An automatic screwdriver floats up and down on one miniature guide block, and this piece connects the two. Measured from the middle of the block's mounting face: the block is 27 mm wide, with four M3 threads 3.5 mm deep on a 20 x 15 mm pattern. The driver's horizontal shelf meets the piece 27 mm below; its screws and dowels lie 6 mm in front of the face, M4 at ±14 mm and 4 mm dowels at ±23 mm. A spring pillar with an M5 thread stands 23 mm above, also 6 mm in front. The bit's axis is 68 mm in front of the face and must stay in line with a nozzle on a second block of the same rail. Thrust on the bit is 69 N upward. Yearly need: 80.

The piece is a plate 56 x 50 x 12 mm in 6061-T6, milled because it needs accurate edges on three sides. At 12 mm thick, the shelf's and pillar's threads lie in its middle plane.

Alignment with the nozzle comes from a lip 2 mm deep along one side, which bears against the side of the guide block. Screw holes alone would let the plate sit slightly turned. Two reamed holes in the lower edge then fix the shelf.

Thrust tries to tip the shelf about the plate's front edge: 69 N x 56 mm / 6 mm is about 640 N, or 320 N on each M4 screw, which is light. The four M3 heads sit in counterbores 5 mm deep, so a 10 mm screw enters the block by 3 mm and does not bottom.

CAD program (CadQuery, mm):

```python
"""Driver slide, drawn lying on its mounting face.

From the middle of the block's face, y points up in the machine and z to its front: FRONT here is the lower edge, BACK the upper one.
"""

import cadquery as cq

SIDES = (-1, 1)
PITCH = {3: 0.5, 4: 0.7, 5: 0.8, 6: 1, 8: 1.25, 12: 1.75, 16: 2}
CORE = {3: 2.5, 4: 3.3, 5: 4.2, 6: 5, 8: 6.8, 12: 10.2, 16: 14}
CLEAR = {3: 3.4, 4: 4.5, 5: 5.5, 6: 6.6, 8: 9}
COUNTERBORE = {3: 6.2, 4: 7.6, 5: 9.5, 6: 11, 8: 14.5}
RAIL_12_BLOCK, RAIL_12_HOLES = (27, 34.7), (20, 15)  # miniature rail 12
SMALL_TIGHT = 3.98
DOWEL_DEEP = 10
PLATE = 12
DRIVER_BLOCK_Y = -85
HEAD_SEAT = 7
SHELF_Y = -112
SHELF_SCREWS = 14
SLIDE_W = 56
SLIDE_TOP = -62
SHELF_DOWELS, BLOCK_LIP = 23, (4, 2)  # slide and nozzle arm bear on the same side of their blocks, so that bit and nozzle are in line


def tapped(body, face, points, m, depth):
    """Blind threads, drilled four pitches deeper."""
    return (
        body.copyWorkplane(face)
        .pushPoints(points)
        .cboreHole(CORE[m], m, depth, depth + 4 * PITCH[m])
    )


def reamed(body, face, points, d, depth=DOWEL_DEEP):
    """Dowel holes."""
    return body.copyWorkplane(face).pushPoints(points).cskHole(d, d + 0.6, 90, depth)


ends = (SHELF_Y - DRIVER_BLOCK_Y, SLIDE_TOP - DRIVER_BLOCK_Y)
length = ends[1] - ends[0]
top = cq.Workplane("XY", origin=(0, 0, PLATE))
front = cq.Workplane("XZ", origin=(0, ends[0], PLATE / 2))
back = cq.Workplane("ZX", origin=(0, ends[1], PLATE / 2))

lip = cq.Workplane("XY", origin=(RAIL_12_BLOCK[0] / 2, ends[0], -BLOCK_LIP[1])).box(
    (SLIDE_W - RAIL_12_BLOCK[0]) / 2, length, BLOCK_LIP[1], centered=False
)
slide = (
    cq.Workplane("XY", origin=(0, ends[0], 0))
    .box(SLIDE_W, length, PLATE, centered=(True, False, False))
    .union(lip)
)
slide = reamed(slide, front, [(s * SHELF_DOWELS, 0) for s in SIDES], SMALL_TIGHT)
slide = (
    slide.copyWorkplane(top)
    .rarray(*RAIL_12_HOLES, 2, 2)
    .cboreHole(CLEAR[3], COUNTERBORE[3], PLATE - HEAD_SEAT)
)
slide = tapped(slide, front, [(s * SHELF_SCREWS, 0) for s in SIDES], 4, 11)
slide = tapped(slide, back, [(0, 0)], 5, 10)

result = slide
```
